This part carries both windings of a 230 V transformer and insulates them from the core. Its datum is the centre of the core's middle leg, with the leg's axis upright.

- **Core:** the leg is 32 mm wide and 30 mm deep. The outer legs' inner faces are 32 mm to each side, and the yokes are 48 mm apart.
- **Coil:** it needs 44 mm of height between end faces, and builds up 13.8 mm at the sides. Its outside lies 32 mm in front of the datum and 38 mm behind.
- **Leads:** four, each under 2 mm thick, go up at the rear. Two have their axes 24.8 mm back at 9.5 and 3.5 mm left; two have theirs 35.3 mm back at 3.5 and 9.5 mm right.
- **Panel screws:** a 6 mm screwdriver shaft passes 29 mm to each side, 34 mm in front and behind.

The wire is wound on under tension. The coil runs at about 90 °C and is baked in varnish at 105 °C. We need 6,000 a year, flame-retardant.

Wire tension, heat and the flame rating lead to glass-filled V0 nylon, injection moulded. Two cores meet in the middle of the bore, and slides form the winding room.

The bore is 32.4 x 30.5 mm at its middle and widens toward both ends with 0.5 degrees of draft. Overall height is 47.6 mm between the 48 mm yokes, leaving 44.8 mm for the coil. Walls are 1.4 mm, thinning to just under 1 mm at the tube's rounded corners, near its ends. The tube's corners have a 1.5 mm radius so that they don't nick the wire.

Flanges 63 mm wide clear the legs by 0.5 mm a side. They reach 31 mm forward and 37 mm back, over the leads. A square front corner would touch the screwdriver shaft; rounded corners keep every flange at least 4.6 mm from its axis.

Four 2 mm slots in the upper flange open to the rear, so finished leads can be laid in sideways. Three more slots open at the front.

CAD program (CadQuery, mm):

```python
"""Bobbin."""

from math import radians, tan
import cadquery as cq

DRAFT = 0.5
SLOPE = tan(radians(DRAFT))
CORE_W = 96
TONGUE = CORE_W / 3
WINDOW_H = CORE_W / 2
LAMINATION = 0.5
PACKET, LAYERS = 5 * LAMINATION, 12
STACK = PACKET * LAYERS
BOBBIN_H, BOBBIN_WALL = WINDOW_H - 0.4, 1.4
BORE_W, BORE_D = TONGUE + 0.4, STACK + 0.5
TUBE_W, TUBE_D, TUBE_R = BORE_W + 2 * BOBBIN_WALL, BORE_D + 2 * BOBBIN_WALL, 1.5
FLANGE_W, FLANGE_D, FLANGE_R = 63, 62, 11
LOW_FLANGE_R = 21  # the lower flange follows the coil's outline
LEAD_SLOT, LEAD_SLOT_X = 2, 15
LONG_SLOT, SHORT_SLOT = 12, 7
COIL_H = BOBBIN_H - 2 * BOBBIN_WALL
OVER_PRIMARY = 6.2  # 12 layers of 70 turns
OVER_BARRIER = OVER_PRIMARY + 0.4
OVER_SECONDARY = OVER_BARRIER + 6.4  # 9 layers of up to 51 turns
BULGE = 1.1
LEAD_ROOM = 3
PRIMARY_FACE = TUBE_D / 2 + BULGE * OVER_PRIMARY
SECONDARY_FACE = TUBE_D / 2 + BULGE * OVER_SECONDARY + LEAD_ROOM
LEAD_AT = {"H1": (-9.5, PRIMARY_FACE), "H2": (-3.5, PRIMARY_FACE), "X1": (3.5, SECONDARY_FACE), "X2": (9.5, SECONDARY_FACE)}
WRAP_REAR = 2 * LEAD_ROOM + 0.25  # the leads push the coil's rear out by this much


def bobbin_bore():
    widening = BOBBIN_H * SLOPE
    half = (
        cq.Workplane("XY")
        .rect(BORE_W, BORE_D)
        .workplane(offset=BOBBIN_H / 2)
        .rect(BORE_W + widening, BORE_D + widening)
        .loft()
    )
    return half.union(half.mirror("XY"))


bore = bobbin_bore()

# both flanges reach over the leads at the rear
low_flange = (
    cq.Workplane("XY", origin=(0, WRAP_REAR / 2, -BOBBIN_H / 2))
    .rect(FLANGE_W, FLANGE_D + WRAP_REAR)
    .extrude(BOBBIN_WALL)
    .edges("|Z")
    .fillet(LOW_FLANGE_R)
)

# upper flange, with three slots in front
flange = (
    cq.Workplane("XY", origin=(0, 0, COIL_H / 2))
    .rect(FLANGE_W, FLANGE_D)
    .extrude(BOBBIN_WALL)
    .edges("|Z")
    .fillet(FLANGE_R)
    .union(low_flange.translate((0, 0, COIL_H / 2 + BOBBIN_H / 2)))
)
for x, length in (-LEAD_SLOT_X, LONG_SLOT), (0, SHORT_SLOT), (LEAD_SLOT_X, LONG_SLOT):
    flange = flange.cut(
        cq.Workplane("XY", origin=(x, -FLANGE_D / 2, COIL_H / 2))
        .rect(LEAD_SLOT, 2 * length)
        .extrude(BOBBIN_WALL)
    )
mouths = cq.selectors.BoxSelector(
    (-LEAD_SLOT_X - LEAD_SLOT, -FLANGE_D / 2 - 0.1, 0),
    (LEAD_SLOT_X + LEAD_SLOT, -FLANGE_D / 2 + 0.1, BOBBIN_H),
)
flange = flange.edges("|Z").edges(mouths).fillet(LEAD_SLOT)
for x, y in LEAD_AT.values():  # a slot for each lead
    flange = flange.cut(
        cq.Workplane("XY", origin=(x, y, COIL_H / 2))
        .box(LEAD_SLOT, FLANGE_D, BOBBIN_WALL, centered=(True, False, False))
    )

# the flanges' inner faces and the tube's sides are drafted to front and rear
root, tip = COIL_H / 2, COIL_H / 2 + FLANGE_D * SLOPE
coil_space = (
    cq.Workplane("YZ")
    .polyline([(0, -root), (FLANGE_D, -tip), (FLANGE_D, tip), (0, root), (-FLANGE_D, tip), (-FLANGE_D, -tip)])
    .close()
    .extrude(FLANGE_W, both=True)
)
x, y = (TUBE_W - TUBE_D * SLOPE) / 2, TUBE_D / 2
tube = (
    cq.Workplane("XY", origin=(0, 0, -BOBBIN_H / 2))
    .polyline([(x, -y), (TUBE_W / 2, 0), (x, y), (-x, y), (-TUBE_W / 2, 0), (-x, -y)])
    .close()
    .extrude(BOBBIN_H)
    .edges("|Z")
    .edges("<Y or >Y")
    .fillet(TUBE_R)
)

result = flange.union(low_flange).cut(coil_space).union(tube).cut(bore)
```
